This part closes the front of a sealed lift drive. The lift's screw comes out through it, and its pull must be held there.

Datum: the housing's front face, on the screw's axis; depths run inward.

- Housing mouth: 31.6 mm bore to 2.7 deep, M30 × 1 thread to 9, then 29 mm clear to 10.5.
- Ball bearing: 26 mm outside diameter, front face at 10.5. It pushes forward with 700 N, 1 kN at peak.
- Screw: 12 mm diameter, smooth from 2.5 in front of the datum to 9.5 behind it.
- Keep 0.2 bar of air in and 1 bar of dirty water out, at 160 rpm.
- A guard tube, 25 mm bore and 28 outside, ends 3.2 in front of the datum and must be centred.
- Below the axis, the base lies at 18 mm; a higher deck starts 8 in front.
- Removable for new seals. 40 a year.

Thrust, two seals and the guard tube all share one axis, so I turn the cap from aluminium, with thread and seal seat cut in one chucking.

The M30 × 1 thread takes the thrust. An inner nose, 20 to 25.6 mm in diameter, ends 0.1 mm short of the bearing and catches its outer ring. At 1 kN the nose sees 1,000 / 200 mm² = 5 MPa.

Air and water push in opposite directions, so two 12 × 19 × 5 lip seals sit back to back in a 19 mm seat. A plain lip seal is rated to about 0.5 bar: enough for the air, but only half of what the water brings. So the front seal must be a pressure type of the same size, rated for at least 1 bar. The 12.8 mm hole in front clears the screw by 0.4 mm all round. Outside, a 2 mm O-ring lies in a 28.4 mm neck. In the 31.6 mm mouth it has 1.6 mm of height, a 20% squeeze.

The flange is 35 mm across, which clears the base by 0.5 mm, and has flats 33 mm apart for a spanner. A 24.6 mm spigot, 4 mm long, centres the tube and stops 1 mm short of the deck.

CAD program (FreeCAD, mm):

```python
"""Thrust cap."""

import FreeCAD as App
import Part
from FreeCAD import Vector

HOOD_R = 14
LIFT_SEALS = 4
THRUST_AT = 10.5
UP = Vector(0, 0, 1)
SIDES = (1, -1)


def turn(profile):
    """Revolves (radius, z) points about Z."""
    points = [Vector(r, 0, z) for r, z in profile]
    face = Part.Face(Part.makePolygon(points + points[:1]))
    return face.revolve(Vector(0, 0, 0), UP, 360)


CAP_SKIN = [(17, -3), (17.5, -2.5), (17.5, 0), (14.2, 0), (14.2, 2.7), (15, 2.7), (15, 6.8), (14.3, 7.5)]

part = turn([(6.4, -7), (HOOD_R - 2.2, -7), (HOOD_R - 1.7, -6.5), (HOOD_R - 1.7, -3), *CAP_SKIN, (12.8, 7.5), (12.8, THRUST_AT - 0.1), (10, THRUST_AT - 0.1),
             (9.5, THRUST_AT - 0.9), (9.5, LIFT_SEALS - 5), (6.4, LIFT_SEALS - 5)])
for s in SIDES:
    part = part.cut(Part.makeBox(1.5, 18, 3, Vector(min(s * 16.5, s * 18), -9, -3)))  # spanner flats

result = part
Part.show(result)
```
